An inductive limit switch on the gantry looks straight down and needs a target near each end of the rail. Please design that target, one pattern for both ends.

It stands on the girder's top face, which is the height datum, 85 mm to the side of the rail's middle. The switch face passes 97.5 mm above the datum and detects steel at up to 4 mm. It must trip 250 mm before the gantry's end position and stay tripped up to there.

A rack screw, M6 x 60 with a 10 mm head, sits in the rail's side behind the target, 59.5 mm above the datum. It is 49 ±1 mm from the target's middle, to one side at one end of the rail and to the other side at the other. There are only 54 mm between its head and the target's mid-plane, and it must come out with the target in place.

We need 60 a year.

The switch only needs a long steel edge at the right height. An upright 8 mm plate of S235, laser-cut, gives that with no bend, and is stitch-welded to the girder.

Its top edge stands at 95.5 mm, leaving a 2 mm gap, half the switch's range. The edge is 300 mm long: 250 mm for the required travel, and 50 mm beyond the end position so that the signal cannot drop out there.

Only the top has to be that long. The plate narrows to 150 mm at its foot, which shortens the weld and puts less heat into the rail.

The rack screw is longer than the space in front of it, so it has to pass through the plate. A 15 mm hole clears its 10 mm head and the key. I cut one at 49 mm on both sides of the middle, so the same piece serves either end.

The model, in CadQuery:

```python
"""X flag."""

import cadquery as cq

RACK = 24
GROUND_OFF = 0.5  # stock on the bright bar of the T rails
RIB_T = 8
T_FOOT, T_BAR = (110, 12), (50, 60)
SEAT_Z = T_FOOT[1] + T_BAR[1] - GROUND_OFF  # above the deck
X_FLAG = (300, 95.5)
X_FLAG_HOLES = (-49, 49)

half, high = X_FLAG[0] / 2, X_FLAG[1]
flag = (
    cq.Workplane("YZ")
    .polyline([(-half / 2, 0), (half / 2, 0), (half, high - 20), (half, high), (-half, high), (-half, high - 20)])
    .close()
    .pushPoints([(y, SEAT_Z - RACK / 2) for y in X_FLAG_HOLES])
    .circle(15 / 2)  # a rack screw and its key pass here
    .extrude(RIB_T / 2, both=True)
)

result = flag
```
